This gear sits on the servo motor that swings a heavy robot about its base, and drives a wheel of module 3 with 88 teeth at a centre distance of 183 mm. From the motor's mounting face, its 35 mm shaft has a shoulder at 8 mm and ends at 79 mm, with a 10 × 8 × 50 mm key and an M10 thread in the end, and the wheel's teeth lie between 47 and 77 mm. The motor gives 150 N m at its peak and turns at 3,000 rpm; the gears run in grease, and the motor is fitted with its gear already on, through a 114.3 mm bore. We need 150 a year.

The centre distance leaves 34 teeth. Their tips are 108 mm across, so the gear passes the 114.3 mm bore with 3 mm to spare on each side. The teeth are 34 mm wide and reach past the wheel's at both ends, and they are cut 0.15 mm thin for backlash.

At 150 N m the tooth force is 150 / 0.051 = 2.9 kN. I hob the teeth in 16MnCr5 and case-harden them against wear. At 3,000 rpm they run at π × 0.102 × 50 = 16 m/s, too fast for the distortion that hardening leaves, so their flanks are then ground true to the finished bore. A hub of 53 mm carries the gear back to the shaft's shoulder. The bore ends 1 mm past the shaft, so a washer under the end screw clamps the gear and not the shaft. The broached keyway leaves 5.7 mm of hub above it, and the bore is ground after hardening.

The model, in FreeCAD:

```python
"""Axis 1 pinion."""

import math
import FreeCAD as App
import Part
from FreeCAD import Vector

LEAD_IN = 0.8
SHAFT_D, SHAFT_L = 35, 79
KEY_WIDTH, KEY_IN_HUB = 10, 3.3  # DIN 6885 A
SHAFT_SHOULDER = 8
MODULE, TEETH, WIDTH = 3, 34, 34
BACKLASH = 0.15
HUB_WALL = 8
HUB_CHAMFER = 1


def teeth(module, count):
    """An involute spur gear's face, 20 degrees, with a tooth on +x."""
    r = module * count / 2
    base, tip, root = r * math.cos(math.radians(20)), r + module, r - 1.25 * module

    def involute(at):
        return math.sqrt(max((at / base) ** 2 - 1, 0)) - math.acos(min(base / at, 1))

    def half(at):
        return (math.pi * module / 2 - BACKLASH) / 2 / r + involute(r) - involute(at)

    def point(at, angle):
        return Vector(at * math.cos(angle), at * math.sin(angle), 0)

    def arc(a, b, c):
        return Part.Arc(a, b, c).toShape()

    low, pitch, edges = max(base, root), 2 * math.pi / count, []
    middle = (low + tip) / 2
    for k in range(count):
        a = k * pitch
        if low > root:
            edges.append(Part.makeLine(point(root, a - half(low)), point(low, a - half(low))))
        edges.append(arc(*[point(at, a - half(at)) for at in (low, middle, tip)]))
        edges.append(arc(point(tip, a - half(tip)), point(tip, a), point(tip, a + half(tip))))
        edges.append(arc(*[point(at, a + half(at)) for at in (tip, middle, low)]))
        if low > root:
            edges.append(Part.makeLine(point(low, a + half(low)), point(root, a + half(low))))
        edges.append(arc(point(root, a + half(low)), point(root, a + pitch / 2), point(root, a + pitch - half(low))))
    return Part.Face(Part.Wire(edges))


# The hub stands on the shaft's shoulder, and the end washer bears on the other face.
end = SHAFT_L + 1
bore_r = SHAFT_D / 2
hub_r = bore_r + HUB_WALL + 1
blank_r = MODULE * (TEETH + 2) / 2 + 1  # the teeth are cut from a slightly larger blank

profile = [
    (bore_r, SHAFT_SHOULDER + LEAD_IN),
    (bore_r + LEAD_IN, SHAFT_SHOULDER),
    (hub_r - HUB_CHAMFER, SHAFT_SHOULDER),
    (hub_r, SHAFT_SHOULDER + HUB_CHAMFER),
    (hub_r, end - WIDTH),
    (blank_r, end - WIDTH),
    (blank_r, end),
    (bore_r + LEAD_IN, end),
    (bore_r, end - LEAD_IN),
]
outline = Part.makePolygon([Vector(r, 0, z) for r, z in profile + profile[:1]])
blank = Part.Face(outline).revolve(Vector(0, 0, 0), Vector(0, 0, 1), 360)

toothed = blank.common(teeth(MODULE, TEETH).extrude(Vector(0, 0, end + 1)))

keyway = Part.makeBox(bore_r + KEY_IN_HUB, KEY_WIDTH, SHAFT_L + 2, Vector(0, -KEY_WIDTH / 2, 0))
pinion = toothed.cut(keyway)

result = pinion
Part.show(result)
```
